- Holds a bearing at its distance from a robot's wrist housing, and helps to close grease holes in that housing.
- Datum: the housing's side face.
- Bearing: 45 × 58 × 7, starting 5.5 mm from the face. Its inner ring, 49 mm outside, turns with the wrist; the outer ring doesn't.
- A 45 mm journal passes through and ends flat against the housing.
- Eight 6 mm holes open in the face on a 44 mm circle, with gear grease behind them. The journal covers only their inner part.
- From 1.5 mm outwards a fixed 58 mm bore surrounds the part.
- Clamped by four M3 screws, at most 4 kN each.
- 200 a year.

The two jobs want different diameters. The holes reach out to a radius of 22 + 3 = 25 mm, so at the housing the ring must be wider than 50 mm. At the bearing it may touch only the 49 mm inner ring.

So it is stepped: 55 mm for the first 4.5 mm, which covers the holes with 2.5 mm to spare and clears the fixed bore by 1.5 mm all round, then 48.5 mm for the last millimetre. The bore is 45.1, a free fit on the journal. Liquid gasket on the wide end seals it against the housing. The bore gets a film of it too, since the holes also open into the 0.05 mm gap round the journal, and grease would creep along that to the bearing.

The small end has 250 mm² of face. All four screws together press it with at most 16,000 / 250 = 64 MPa, far below the yield of 6061-T6, so steel isn't needed.

It is turned and parted from tube, then faced to 5.5 mm, the one length that places the bearing.

CAD program (FreeCAD, mm):

```python
"""Wrist spacer."""

import FreeCAD as App
import Part
from FreeCAD import Vector

ARM_WEB = 44
WRIST_HALF = 38.5
B6809 = (45, 58, 7, 49)

WRIST_SPACER_BORE, WRIST_SPACER_D, WRIST_SPACER_L = B6809[0] + 0.1, 55, ARM_WEB - WRIST_HALF  # places the inner ring and helps to shut the grease holes
WRIST_SPACER = [(WRIST_SPACER_BORE, 0), (WRIST_SPACER_D, 0), (WRIST_SPACER_D, WRIST_SPACER_L - 1), (B6809[3] - 0.5, WRIST_SPACER_L - 1), (B6809[3] - 0.5, WRIST_SPACER_L), (WRIST_SPACER_BORE, WRIST_SPACER_L)]
profile = WRIST_SPACER

points = [Vector(d / 2, 0, z) for d, z in profile]
section = Part.Face(Part.makePolygon(points + points[:1]))

result = section.revolve(Vector(0, 0, 0), Vector(0, 0, 1), 360)
Part.show(result)
```
